- Left main member of a tracked washing robot's frame. Wet, outdoors; 200 a year.
- Points are (y, z) in mm: y rearward from midway between the wheels, z above the glass. Inboard counts from the rail's outer face, x = 0 in the program.
- Gearbox (304.5, 105): 60 pilot, four M6 on a 75 circle at 45°, 30 N m. It hangs inboard, y 97 to 355, down to z 33.
- 35 square beams pass through at (−105, 128) and (95, 128).
- M10 idler axle slides y −350 to −270, z 105; tensioner M5 (−399, 88 and 122).
- Stays M5 (−5, 103 and 130).
- Head pivot M10 (−452, 120). Pin bosses, 20 diameter: (−503, 120), (463, 105).
- Head damper, 14 diameter, upright, 14 inboard, y −544, in a block welded to the rail: 425 N on average.
- Wiper stops at (502, 128); 5 mm peg (495, 119).
- Tray under z 57: M5, 19 inboard, y −355, −160, 30, 78.
- Cover post on z 169: M6, 60 inboard, y 47.
- Cable clip M4: 24 inboard, y −425.

Most neighbours bolt to one upright plane, while tray and cover post need level faces. A channel gives both: 3 mm 5052 sheet, laser-cut, then bent along two lines. The web is 112 mm high. The flanges point inboard, 20 mm wide at the top and 30 at the bottom.

The lower flange stops from y 94 to 358, so the gearbox can hang through. There the web's window starts at z 110, which leaves 47 × 3 = 141 mm² of metal below it. Other windows save mass ahead of the beams and between them. At 30 N m each gearbox screw takes 30 / (4 × 0.0375) = 200 N.

The top flange ends at y −536, 1 mm behind the damper. At y 47 it widens into a tab for the cover post. A toe at the rear end catches the wiper and holds the peg.

The part in CadQuery (millimetres):

```python
"""Left rail."""

import math
import cadquery as cq

THIN = 1.5
THICK = 3
CLEAR = {3: 3.4, 4: 4.5, 5: 5.5, 6: 6.6, 10: 10.5}
CLINCH = {4: (5.4, 7.9, 2), 5: (6.4, 8.7, 2), 6: (8.7, 11, 4)}  # hole, body, height
AXLE_Z = 105
TRACK_TOOTH = (14, 1.4, 6, 4.55)  # HTD 14M: pitch, land inside the pitch line, height, radius
TRACK_TEETH = 129
WHEEL_TEETH = 42
WHEEL_Y = (TRACK_TEETH - WHEEL_TEETH) * TRACK_TOOTH[0] / 4
RAIL_X, RAIL_BOTTOM, RAIL_TOP, RAIL_FRONT, RAIL_REAR = 200, 57, 169, -560, 479
RAIL_IN = RAIL_X - THICK
TOP_FLANGE, BOTTOM_FLANGE = 20, 30
TOP_FLANGE_FRONT, SHOULDER_Y, SHOULDER_W, SHOULDER_BLEND = -536, (-390, -370), 11, 9  # the top flange widens in a curve at the cover's nose
BEAM_Y = (-105, 95)
BEAM_Z = 128
BEAM = 35
STAY_Y = -5
STAY_Z = (103, 130)
RAIL_WINDOWS, RAIL_WINDOW_Z, BAY_WINDOW = ((-245, -138), (-72, -20), (10, 62)), (80, 146), ((128, 245), (110, 146))  # beside the motor the web stands in for the bottom flange
SLOT_Y, SLOT_L = -310, 100
INNER_BLOCK_Y = -399
BLOCK_SCREWS = 34
GEAR_PILOT = 60
GEAR_PCD = 75
GEAR_CASE = (71, 100)
BRAKE_END = -207
BAY_Y = (WHEEL_Y + BRAKE_END - 3.5, WHEEL_Y + GEAR_CASE[1] / 2 + 3.5)
PIVOT_Y = -452
PIVOT_Z = 120
BOSS_H = 13
PIN_BOSS = [(28, BOSS_H), (20, BOSS_H + THICK)]
HEAD_PIN_Y, TAIL_PIN_Y, TAIL_PIN_Z = -503, 463, 105
TRAY_SCREW_X, TRAY_SCREW_Y = 181, (-355, -160, 30, 78)
MID_SCREW = (140, 47)
TAIL_DROP = 8
BUNDLE_D = 12
LEAD_D = 4
P_CLIP_T = 1.2
P_CLIP = {BUNDLE_D: 14, LEAD_D: 10}  # from the screw to the cable
LOOM_X = RAIL_IN - BUNDLE_D / 2 - P_CLIP_T
LOOM_CLIP_Y = -425
WIPER_Y = 497
WIPER_TOP = 155
WIPER_LIP = 22
SPRING_WIRE = 2.2
SPRING_R = 16.7
SPRING_TURNS = 3
SPRING_TIPS = [(-40, RAIL_BOTTOM + THICK + 1 - TAIL_PIN_Z), (WIPER_Y - 1 - TAIL_PIN_Y, 40)]  # from the pin: on the rail's flange, and on the squeegee's lip
PEG, PEG_REACH, PEG_TURN = (5, 20), 28, TAIL_DROP + 2  # it keeps the spring wound while the squeegee is off
SIDES = (1, -1)  # left, right


def sin(a):
    return math.sin(math.radians(a))


def cos(a):
    return math.cos(math.radians(a))


def tan(a):
    return math.tan(math.radians(a))


def ring(d, count, start=0):
    return [(d / 2 * cos(start + k * 360 / count), d / 2 * sin(start + k * 360 / count)) for k in range(count)]


def back(t, angle=90, radius=None):
    """From a bend's outer corner back to where it starts."""
    return (t + (radius or t)) * tan(abs(angle) / 2)


def sheet(plane, t, outline, rounds=()):
    """A flat of sheet; rounds: (corner's number, radius)."""
    flat = cq.Sketch().polygon([*outline, outline[0]])
    for k, r in rounds:
        flat = flat.reset().vertices(cq.selectors.NearestToPointSelector((*outline[k], 0))).fillet(r)
    return cq.Workplane(plane).placeSketch(flat.reset()).extrude(t)


def flange(y0, y1, z, up, outline, rounds):
    """A flange bent inwards off the web's edge at z, with its bend; up: 1 at the top edge, -1 at the bottom edge.
    outline: the flat's, from the middle of the bend's end."""
    r, R = THICK, 2 * THICK
    bend = (
        cq.Workplane("XZ", origin=(-R, y1, z))
        .moveTo(r, 0)
        .lineTo(R, 0)
        .threePointArc((R * cos(45), up * R * sin(45)), (0, up * R))
        .lineTo(0, up * r)
        .threePointArc((r * cos(45), up * r * sin(45)), (r, 0))
        .close()
        .extrude(y1 - y0)
    )
    plane = cq.Plane(origin=(-R, (y0 + y1) / 2, z + up * r), xDir=(0, up, 0), normal=(0, 0, up))
    return bend.union(sheet(plane, THICK, outline, rounds))


def window(y, z, corner):
    """A cutter for a rounded opening in the web, between pairs of coordinates."""
    return (
        cq.Workplane("YZ", origin=(0, sum(y) / 2, sum(z) / 2))
        .rect(y[1] - y[0], z[1] - z[0])
        .extrude(2 * THICK, both=True)
        .edges("|X")
        .fillet(corner)
    )


def both(w):
    return (-w / 2, w / 2)


def spring_legs():
    """For each leg, the angle at which it meets the coil, and its length."""
    legs = [math.sqrt(u * u + v * v - SPRING_R ** 2) for u, v in SPRING_TIPS]
    start, end = (math.degrees(math.atan2(v, u) + s * math.atan2(leg, SPRING_R)) % 360 for (u, v), leg, s in zip(SPRING_TIPS, legs, SIDES))
    return (start, legs[0]), (end + 360 * SPRING_TURNS, legs[1])


def peg_spot():
    """Where the squeegee's leg of the spring comes to rest, just beyond the squeegee's own stop."""
    a, r = spring_legs()[1][0] - PEG_TURN, SPRING_R + (SPRING_WIRE + PEG[0]) / 2
    return TAIL_PIN_Y + r * cos(a) - PEG_REACH * sin(a), TAIL_PIN_Z + r * sin(a) + PEG_REACH * cos(a)


web, low, high = cq.Plane(origin=(-THICK, 0, 0), xDir=(0, 1, 0), normal=(1, 0, 0)), RAIL_BOTTOM + back(THICK), RAIL_TOP - back(THICK)
toe = TAIL_PIN_Z + (WIPER_TOP - WIPER_LIP - TAIL_PIN_Z) * cos(TAIL_DROP) - (WIPER_Y + THIN - TAIL_PIN_Y) * sin(TAIL_DROP)
middle, w = (TOP_FLANGE_FRONT + RAIL_REAR) / 2, (RAIL_REAR - TOP_FLANGE_FRONT) / 2
s0, s1 = (y - middle for y in SHOULDER_Y)
lip, tab, (t0, t1) = TOP_FLANGE - back(THICK), RAIL_X - MID_SCREW[0] + 12 - back(THICK), [MID_SCREW[1] - middle + u for u in both(44)]

# the toe at the rear catches the squeegee over a gap
part = sheet(web, THICK, [(RAIL_FRONT, low), (RAIL_REAR, low), (RAIL_REAR, toe - 30), (WIPER_Y + 8, toe - 10), (WIPER_Y + 8, toe), (RAIL_REAR, toe), (RAIL_REAR, high), (RAIL_FRONT, high)], [(3, 3), (4, 2)])
top = [(-w, 0), (w, 0), (w, lip), (t1, lip), (t1, tab), (t0, tab), (t0, lip), (s1, lip), (s1, lip + SHOULDER_W), (s0, lip + SHOULDER_W), (s0, lip), (-w, lip)]
part = part.union(flange(TOP_FLANGE_FRONT, RAIL_REAR, high, 1, top, [(2, 2), (3, 3), (4, 5), (5, 5), (6, 3), (7, 3), (8, 3), (9, 1.5), (10, SHOULDER_BLEND), (11, 2)]))
for a, b in ((BAY_Y[1], RAIL_REAR), (RAIL_FRONT, BAY_Y[0])):
    half, depth = (b - a) / 2, BOTTOM_FLANGE - back(THICK)
    part = part.union(flange(a, b, low, -1, [(-half, 0), (half, 0), (half, depth), (-half, depth)], [(2, 2), (3, 2)]))

for y in BEAM_Y:
    part = part.cut(window((y - BEAM / 2 - 0.2, y + BEAM / 2 + 0.2), (BEAM_Z - BEAM / 2 - 0.2, BEAM_Z + BEAM / 2 + 0.2), 1.5))
for y in RAIL_WINDOWS:
    part = part.cut(window(y, RAIL_WINDOW_Z, 12))
part = part.cut(window(*BAY_WINDOW, 12))

# holes in the web
for spots, d in (
    ([(PIVOT_Y, PIVOT_Z)], CLEAR[10]),
    ([(HEAD_PIN_Y, PIVOT_Z), (TAIL_PIN_Y, TAIL_PIN_Z)], PIN_BOSS[1][0] + 0.2),
    ([(INNER_BLOCK_Y, AXLE_Z + v) for v in both(BLOCK_SCREWS)], CLINCH[5][0]),
    ([(STAY_Y, z) for z in STAY_Z], CLEAR[5]),
    ([peg_spot()], PEG[0]),
    ([(WHEEL_Y, AXLE_Z)], GEAR_PILOT + 0.3),
    ([(WHEEL_Y + u, AXLE_Z + v) for u, v in ring(GEAR_PCD, 4, 45)], CLEAR[6]),
):
    part = part.cut(cq.Workplane("YZ").pushPoints(spots).circle(d / 2).extrude(2 * THICK, both=True))
part = part.cut(cq.Workplane("YZ").center(SLOT_Y, AXLE_Z).slot2D(SLOT_L, CLEAR[10]).extrude(2 * THICK, both=True))

# holes in the flanges
for spots, z, d in (
    ([(TRAY_SCREW_X - RAIL_X, y) for y in TRAY_SCREW_Y], RAIL_BOTTOM, CLINCH[5][0]),
    ([(MID_SCREW[0] - RAIL_X, MID_SCREW[1])], RAIL_TOP, CLEAR[6]),
    ([(LOOM_X - P_CLIP[BUNDLE_D] - RAIL_X, LOOM_CLIP_Y)], RAIL_BOTTOM, CLEAR[4]),
):
    part = part.cut(cq.Workplane("XY", origin=(0, 0, z)).pushPoints(spots).circle(d / 2).extrude(2 * THICK, both=True))

result = part
```
